Six thrusters and a camera head on an underwater vehicle are kept full of oil, 0.4 bar above the surrounding sea. One compensator supplies them all. We need the block that shares its oil out, with a point for filling.

It hangs under a plastic plate from two M6 threads, 54 mm apart across the vehicle. Nine self-sealing couplings screw into it, each with an M5 thread 6 mm long and a body 11 mm across. The compensator and the two stern and two upright thrusters lie aft; the two bow thrusters, the head and the filling hose lie forward. A technician must be able to grip each coupling with the others in place.

The head's leads pass underneath, and need an M5 thread for a cable tie in the middle. Room: 120 × 50 × 40 mm high. Twelve a year, in sea water.

With only 0.4 bar inside, strength hardly matters; corrosion and leaks do. Acetal takes clean M5 threads and needs no coating. The block is milled from plate to 96 × 32 × 28 mm.

One 4 mm gallery runs the whole length, drilled from both ends so that each hole is only 48 mm deep. The ends are threaded M5 for sealing screws.

Five ports face aft and four forward, on an 18 mm pitch. That leaves 7 mm between the 11 mm couplings. The gallery lies 5 mm aft of the middle, so the aft ports break into it directly, while 3 mm drillings bring the oil from the forward ones.

This offset makes room for the two 6.6 mm mounting holes on the forward side, 4.7 mm clear of the gallery. They pass between ports, with over 3 mm of wall. The middle forward port is left out, and the cable tie's blind thread sits there.

CAD program (build123d, mm):

```python
"""Oil manifold. One gallery, drilled from both ends, shares the compensator's oil among the six thrusters and the head."""

import math
from build123d import *

OIL_BLOCK = (96, 32, 28)
OIL_GALLERY = (5, 14)
OIL_BLOCK_SCREW = (27, -5)
OIL_PORTS = {"compensator": (-36, 1), "starboard stern": (-18, 1), "starboard upright": (0, 1), "port upright": (18, 1), "port stern": (36, 1),
             "starboard bow": (-36, -1), "fill": (-18, -1), "head": (18, -1), "port bow": (36, -1)}  # place, and 1 if it points aft
PITCH = {2.5: 0.45, 3: 0.5, 4: 0.7, 5: 0.8, 6: 1, 8: 1.25, 10: 1.5, 12: 1.75, 20: 1.5, 24: 1.5}
CLEAR = {2.5: 2.9, 3: 3.4, 4: 4.5, 5: 5.5, 6: 6.6, 8: 9, 12: 13.5}
TAP_DRILL = {2.5: 2.05, 3: 2.5, 4: 3.3, 5: 4.2, 6: 5, 8: 6.8, 10: 8.5, 12: 10.2, 20: 18.5, 24: 22.5}
X, Y, Z = Vector(1, 0, 0), Vector(0, 1, 0), Vector(0, 0, 1)


def at(origin=(0, 0, 0), z=Z, x=None):
    """A place whose z axis points along z."""
    return Plane(origin, x_dir=x or (Y if abs(Vector(z).normalized().X) > 0.99 else X - Vector(z).normalized() * Vector(z).normalized().X), z_dir=z).location


def outline(corners, z=0):
    """A face through corners (x, y) or (x, y, radius)."""
    spots, ends = [Vector(c[0], c[1], z) for c in corners], []
    for k, (corner, p) in enumerate(zip(corners, spots)):
        if len(corner) < 3 or not corner[2]:
            ends.append((p,))
            continue
        a, b = (spots[k - 1] - p).normalized(), (spots[(k + 1) % len(spots)] - p).normalized()
        half, r = math.acos(a.dot(b)) / 2, corner[2]
        ends.append((p + a * (r / math.tan(half)), p + (a + b).normalized() * (r / math.sin(half) - r), p + b * (r / math.tan(half))))
    edges = []
    for here, after in zip(ends, ends[1:] + ends[:1]):
        edges += [Edge.make_three_point_arc(*here)] if len(here) > 1 else []
        edges += [Edge.make_line(here[-1], after[0])] if (here[-1] - after[0]).length > 1e-6 else []
    return Face(Wire(edges))


def oblong(x0, x1, y0, y1, r=0, z=0):
    return outline([(x0, y0, r), (x1, y0, r), (x1, y1, r), (x0, y1, r)], z)


def section(corners):
    """A turned profile from corners (diameter, z) or (diameter, z, radius)."""
    return outline([(c[0] / 2, *c[1:]) for c in corners]).moved(Plane.XZ.location)


def pad(faces, height, mode=Mode.ADD):
    extrude(faces, height, dir=Z, mode=mode)


holes = []  # each hole as it is cut, for the machines' programs


def bore(points, way, corners, **sizes):
    holes.extend(dict(sizes, at=Vector(p), way=way) for p in points)
    cutter = Solid.revolve(section([(d, -depth) for d, depth in corners]), 360, Axis.Z)
    add([cutter.moved(at(p, -way)) for p in points], mode=Mode.SUBTRACT)


def drill(points, d, depth, way=-Z, head=None, sink=0, blind=False):
    """Plain holes. head: diameter and depth of a counterbore; sink: diameter of a 90 degree countersink."""
    mouth = [(head[0], 0), head, (d, head[1])] if head else [(sink, 0), (d, (sink - d) / 2)] if sink else [(d, 0)]
    bore(points, way, [(0, 0), *mouth, (d, depth), (0, depth + 0.3 * d * blind)], d=d, depth=depth, head=head, sink=sink, blind=blind)


def tap(points, d, depth, way=-Z, through=False):
    """Tapped holes; a blind one is drilled three pitches deeper than its thread."""
    core, deep = TAP_DRILL[d], depth + 3 * PITCH[d]
    bore(points, way, [(0, 0), (d, 0), (d, depth), *([(0, depth)] if through else [(core, depth), (core, deep), (0, deep + 0.3 * core)])],
         d=core, depth=depth if through else deep, tap=d, tap_depth=depth, blind=not through)


(length, width, height), (gallery_y, gallery_z), (screw_x, screw_y) = OIL_BLOCK, OIL_GALLERY, OIL_BLOCK_SCREW
with BuildPart() as part:
    pad(oblong(-length / 2, length / 2, -width / 2, width / 2, 3), height)
    drill([(s * screw_x, screw_y, height) for s in (-1, 1)], CLEAR[6], height)
    tap([(0, screw_y, 0)], 5, 12, Z)
    for s in (-1, 1):
        tap([(s * length / 2, gallery_y, gallery_z)], 5, 9.5, X * -s)
        drill([(s * length / 2, gallery_y, gallery_z)], 4, length / 2, X * -s, blind=True)
    for x, s in OIL_PORTS.values():
        tap([(x, s * width / 2, gallery_z)], 5, 8, Y * -s)
    drill([(x, -width / 2, gallery_z) for x, s in OIL_PORTS.values() if s < 0], 3, width / 2 + gallery_y, Y, blind=True)

result = part.part
```
